- Rear lifting point of a 385 kg alternator. A second point sits at the front, but either must hold the whole machine if a sling slips.
- Heights are from the shaft's axis, sideways sizes from the machine's centre plane.
- It lies on the flat rear faces of two cast pads, 80 mm apart. Each face is 21 mm wide and reaches from 159 to 207 mm high. Each pad has M10 bolt positions at 196 and 170 mm.
- Terminal box: its rear panel stands 25 mm ahead of the pad faces and rises far above them; its lid reaches to 15 mm. The sling must pass behind it.
- A round service cover, 306 mm across and centred on the axis, must come off rearward with the lug in place.
- Load: 3,900 N, straight up, or tilted 54° to the rear when the machine hangs from this point alone.
- Outdoors. 1,200 a year.

The tilted pull decides this part: 3,900 N × sin 54° puts about 3,150 N rearward on the eye and bends the plate off its pads.

A flat plate of 12 mm S355 does the job without a bend. The 32 mm eye is centred at 250 mm, close above the bolts, because every millimetre higher adds to the bending. From the eye's top to the upper bolts the lever is 70 mm. The section through those two holes is weakest: 3,150 × 70 / (88 × 12² / 6) = 104 MPa, under a third of the yield.

The plate is 110 mm wide at the bolts, with 15 mm from each hole's centre to the edge, and narrows toward the eye. Its lower edge lies at 155 mm, so the cover of 153 mm radius passes under it with 2 mm to spare.

The outline and eye are laser cut. The 11 mm bolt holes are smaller than the plate is thick, so they are drilled. Tumbling breaks the edges before powder coating.

The part in FreeCAD (millimetres):

```python
"""Rear lug."""

from math import sqrt
import FreeCAD as App
import Part
from FreeCAD import Vector

CLEAR = {3: 3.4, 4: 4.5, 5: 5.5, 6: 6.6, 8: 9, 10: 11, 12: 13.5, 16: 16.5}
LUG_W = 70
LUG_RIM = 28
LUG_EYE_D = 32
LUG_CORNER = 15
LUG_EDGE_R = 4
REAR_LUG_T = 12
REAR_LUG_EYE_Z = 250
REAR_LUG_EDGE = 15
REAR_LUG_GRID = (80, 26)
REAR_LUG_PCD = 400


def raised(places, by):
    return [p + Vector(0, 0, by) for p in places]


SIDES = (-1, 1)
LUG_BOLT_Z = sqrt(REAR_LUG_PCD ** 2 - REAR_LUG_GRID[0] ** 2) / 2
LUG_BOLT_SPOTS, HEEL_BOLT_SPOTS = ([Vector(s * REAR_LUG_GRID[0] / 2, LUG_BOLT_Z - share * REAR_LUG_GRID[1], 0) for s in SIDES] for share in (0, 1))


def mirrored(half):
    """A line that is symmetric about the y axis, from one half."""
    return [*half, *((-x, y) for x, y in half[::-1])]


def drill(shape, places, d, depth):
    """Holes that go down from each place."""
    return shape.cut([Part.makeCylinder(d / 2, depth, p, Vector(0, 0, -1)) for p in places])


def lug(foot, eye_z, t):
    """A lifting lug as seen along the shaft; foot gives the right half of its outline below the eye."""
    top = eye_z + LUG_RIM
    half = [*foot, (LUG_W / 2, top - LUG_CORNER), (LUG_W / 2 - LUG_CORNER, top)]
    points = [Vector(x, y, 0) for x, y in mirrored(half)]
    plate = Part.Face(Part.makePolygon(points + points[:1])).extrude(Vector(0, 0, t))
    corners = [e for e in plate.Edges if abs(e.CenterOfMass.z - t / 2) < 1e-6]
    plate = plate.makeFillet(LUG_EDGE_R, corners)
    return drill(plate, [Vector(0, eye_z, t)], LUG_EYE_D, t)


# A flat plate on two rows of bolts, with its eye close above them
half = REAR_LUG_GRID[0] / 2 + REAR_LUG_EDGE
part = lug([(half, LUG_BOLT_Z - REAR_LUG_GRID[1] - REAR_LUG_EDGE), (half, LUG_BOLT_Z + REAR_LUG_EDGE)], REAR_LUG_EYE_Z, REAR_LUG_T)
part = drill(part, raised(LUG_BOLT_SPOTS + HEEL_BOLT_SPOTS, REAR_LUG_T), CLEAR[10], REAR_LUG_T)

result = part
Part.show(result)
```
